A 55 g quadcopter flies on four direct-driven rotors; this propeller is for the two that turn anticlockwise seen from above, so 200,000 a year. It goes on a plain 1 mm motor shaft that stands 5.5 mm above the motor's top face. The motor's holder rises 1 mm above that face and must not be touched.

The propeller turns in a round foam opening of 49 mm. It has to lift 14 g in a hover, where the motor can give 0.7 mN·m for as long as the battery lasts, and 24 g in bursts at 35,000 rpm. It will strike things, and people must be able to pull it off and push it on by hand, without glue or tools.

Polypropylene bends and springs back when a blade strikes something, and injection moulding gives hub and both blades in one shot. The diameter is 43 mm, which leaves 3 mm to the foam.

The blades are cambered plates 0.72 mm thick with a round nose and a 0.22 mm tail. They are widest, 7.1 mm, at 13.5 mm radius, and flatten from about 19° there to 13° at the tip. At 35,000 rpm each blade pulls on the hub with about 10 N. Over the narrow root that is some 6 MPa, well within what PP carries.

The hub is 3.7 mm across and 5.5 mm high. Its bore is 0.95 mm, so the shaft is held by 0.05 mm of interference. The bore is blind, 4 mm deep: the shaft's end sets the height and leaves 0.5 mm between the hub and the motor's holder.

The part in FreeCAD (millimetres):

```python
"""Propeller CCW. z = 0 is the hub's underside, 1.5 mm above the motor's top face; MOTOR_TOP and PROP_Z are heights in the craft."""

import math
import FreeCAD as App
import Part
from FreeCAD import Vector

MOTOR_TOP = 25
SHAFT_D = 1
SHAFT_OUT = 5.5
SHAFT_GRIP = 0.05
PROP_D, PROP_Z = 43, 26.5
PROP_PITCH = 32
HUB_D, HUB_H, BLADE_Z = 3.7, 5.5, 2.8
BLADE = [(1.1, 2.4), (3.5, 3.1), (6.5, 5.1), (10, 6.7), (13.5, 7.1), (16.5, 6.5), (19, 5), (20.7, 3), (PROP_D / 2, 1)]  # radius, width
BLADE_T = 0.72  # the least wall that fills
BLADE_EDGE, BLADE_TAIL, CAMBER = 0.22, 1.3, 0.04


def blade_slope(r):
    return PROP_PITCH / (2 * math.pi * math.hypot(r, 6))


def blade_section(r, width):
    """A cambered aerofoil at radius r: a round nose toward +y, and a tail that tapers to a thin edge."""
    point = lambda y, dz: Vector(r, y, BLADE_Z + y * blade_slope(r) + dz)
    half, thick, edge = width / 2, BLADE_T / 2 * math.hypot(1, blade_slope(r)), BLADE_EDGE / 2
    nose, tail = half - min(BLADE_T, width / 3), min(BLADE_TAIL, width / 3) - half
    arch = lambda y: CAMBER * width * (1 - (y / half) ** 2)
    faces = []
    for way in (1, -1):
        curve = Part.BezierCurve()
        curve.setPoles([point(half, 0), point(half, way * thick), point(nose, arch(nose) + way * thick)])
        faces.append([curve.toShape(),
                      Part.Arc(*[point(y, arch(y) + way * thick) for y in (nose, 0, tail)]).toShape(),
                      Part.LineSegment(point(tail, arch(tail) + way * thick), point(-half, way * edge)).toShape()])
    end = Part.LineSegment(point(-half, edge), point(-half, -edge)).toShape()
    return Part.Wire([*faces[0], end, *reversed(faces[1])])


def make_propeller_ccw():
    r, band, bore = HUB_D / 2, 1.2, (SHAFT_D - SHAFT_GRIP) / 2
    seat = MOTOR_TOP + SHAFT_OUT - PROP_Z
    profile = [(bore + 0.3, 0), (r - 0.1, 0), (r, BLADE_Z - band), (r, BLADE_Z + band), (r - 0.05, HUB_H - 0.25), (r - 0.3, HUB_H), (0.7, HUB_H), (0.5, HUB_H - 0.4),
               (0, HUB_H - 0.4), (0, seat), (bore, seat), (bore, 0.3)]
    points = [Vector(x, 0, z) for x, z in profile]
    hub = Part.Face(Part.makePolygon(points + points[:1])).revolve(Vector(0, 0, 0), Vector(0, 0, 1), 360)
    blade = Part.makeLoft([blade_section(*row) for row in BLADE], True, False, False, 8)
    return hub.multiFuse([blade, blade.rotated(Vector(0, 0, 0), Vector(0, 0, 1), 180)])


result = make_propeller_ccw()
Part.show(result)
```
